- The vertical rod of a laboratory stand. Two clamping blocks slide on it, turn round it and are locked by screws; they take round rods of 6 to 16 mm.
- Heights from the bench: the base's top is at 23 mm, with a 90 degree countersink 11 mm wide leading into an 8.1 mm hole. The hole ends at a flat face at 12.5 mm, where a 1.6 mm washer and a full nut 6.8 mm high go on.
- The blocks must work up to 500 mm; the top may not pass 700 mm.
- Greatest bending moment at the base: 4.7 N·m.
- With 10 N hung 167 mm to the side at the very top, bending of the rod may lower that point by 2 mm at most.
- Handled daily, wiped with water and ethanol. 20,000 a year.

Stiffness picks the diameter. For a 10 mm steel rod the slope at the top is 1,670 × 568 / (206,000 × 491) = 0.0094 rad, so the load drops 1.6 mm; a 9 mm rod would give 2.4. Bright S235 bar is round and straight enough to use as bought, so only its ends are turned, and chrome keeps it from rusting.

The foot is 8 mm across for an M8 thread, which leaves a 1 mm shoulder all round, cut at 90 degrees to fit the countersink. Pulled down by the nut, that cone centres the rod and takes out the play. The foot is 19.5 mm long: it passes right through the nut and ends 2 mm above the bench. If the 8 mm neck carried the whole moment it would see 4,700 / 50.3 = 93 MPa, well below yield.

The rod is 600 mm long, so its top is at 602 mm. Both ends have 1 mm chamfers, for the nut below and for hands above.

The part in FreeCAD (millimetres):

```python
"""Upright, along z from the lower end of its foot, which is 2 mm above the bench."""

import FreeCAD as App
import Part
from FreeCAD import Vector

BASE_H = 23
ROD_D = 10
ROD_L = 600
ROD_CHAMFER = 1
ROD_Z = 2
FOOT_D = 8
FOOT_SINK = 11
SHOULDER_Z = BASE_H - ROD_Z - (FOOT_SINK - FOOT_D) / 2


def edge_z(edge):
    return edge.CenterOfMass.z


rod = Part.makeCylinder(ROD_D / 2, ROD_L - SHOULDER_Z, Vector(0, 0, SHOULDER_Z))
rod = rod.makeChamfer((ROD_D - FOOT_D) / 2, [min(rod.Edges, key=edge_z)])
rod = rod.fuse(Part.makeCylinder(FOOT_D / 2, SHOULDER_Z)).removeSplitter()
ends = [min(rod.Edges, key=edge_z), max(rod.Edges, key=edge_z)]
rod = rod.makeChamfer(ROD_CHAMFER, ends)

result = rod
Part.show(result)
```
